When the owner releases the pool cleaner's cover, something has to lift its nose about 3 mm, clear of the catch. Design the piece that a spring pushes up through the deck to do it.

Take the deck's top face as zero. The guide hole is 11.25 mm across there and widens to 11.5 mm at 11 mm below, where its boss ends. The shut cover's underside waits 4 mm above the deck. The spring is 8 mm across and stands on a seat 17.5 mm below the deck. Its length is 20 mm with the cover shut and 27 mm free, at 0.4 N/mm. Travel is 4 mm, and the piece must not fly out when the cover is open. Under the boss there is a clear circle of 17 mm. It lives in chlorinated water with some grit. 20,000 a year.

The load is small, 7 × 0.4 = 2.8 N at most, so sliding freely in wet grit matters more than strength. Acetal slides well and takes up little water, and one moulding does the job.

It is a cap over the spring, 20.5 mm tall with a 1.5 mm top. The spring's 20 mm then puts the top exactly at the shut cover. The bore is 8.3 mm at its end and opens toward the mouth, so the spring stays free. The outside tapers from 11.3 mm at the foot to 10.9 mm at the top, the same way as the guide hole. That leaves 0.27 mm of play when down and 0.18 mm when up.

A flange 14 mm across and 1.5 mm thick stops under the boss after 4 mm, with a ledge of about 1.2 mm all round. The top edge is rounded by 1 mm. The mould parts under the flange, and a plain core forms the spring's well.

The part in build123d (millimetres):

```python
"""Ejector. A cap over a spring; its flange stops under the deck. z = 0 is its foot, 16.5 mm below the deck's top face when the cover is shut."""

import math
from build123d import *

DRAFT = math.tan(math.radians(0.6))
ON_BASE = (Align.CENTER, Align.CENTER, Align.MIN)
SPRING_D = 8
EJECTOR_D = 11
EJECTOR_H = 20.5
EJECTOR_FLANGE = 14
EJECTOR_T = 1.5


def post(d, root, tip, mode=Mode.ADD):
    """A boss or cored hole, d across at the height tip, that widens toward the height root."""
    wide = d / 2 + DRAFT * abs(tip - root)
    with Locations((0, 0, min(root, tip))):
        Cone(*((wide, d / 2) if root < tip else (d / 2, wide)), abs(tip - root), align=ON_BASE, mode=mode)


def rod(d, start, end, mode=Mode.ADD):
    with Locations((0, 0, min(start, end))):
        Cylinder(d / 2, abs(end - start), align=ON_BASE, mode=mode)


with BuildPart() as cap:
    rod(EJECTOR_FLANGE, 0, EJECTOR_T)
    post(EJECTOR_D - 0.1, 0, EJECTOR_H)
    fillet(cap.edges().sort_by(Axis.Z)[-1], 1)
    post(SPRING_D + 0.3, 0, EJECTOR_H - EJECTOR_T, Mode.SUBTRACT)

result = cap.part
```
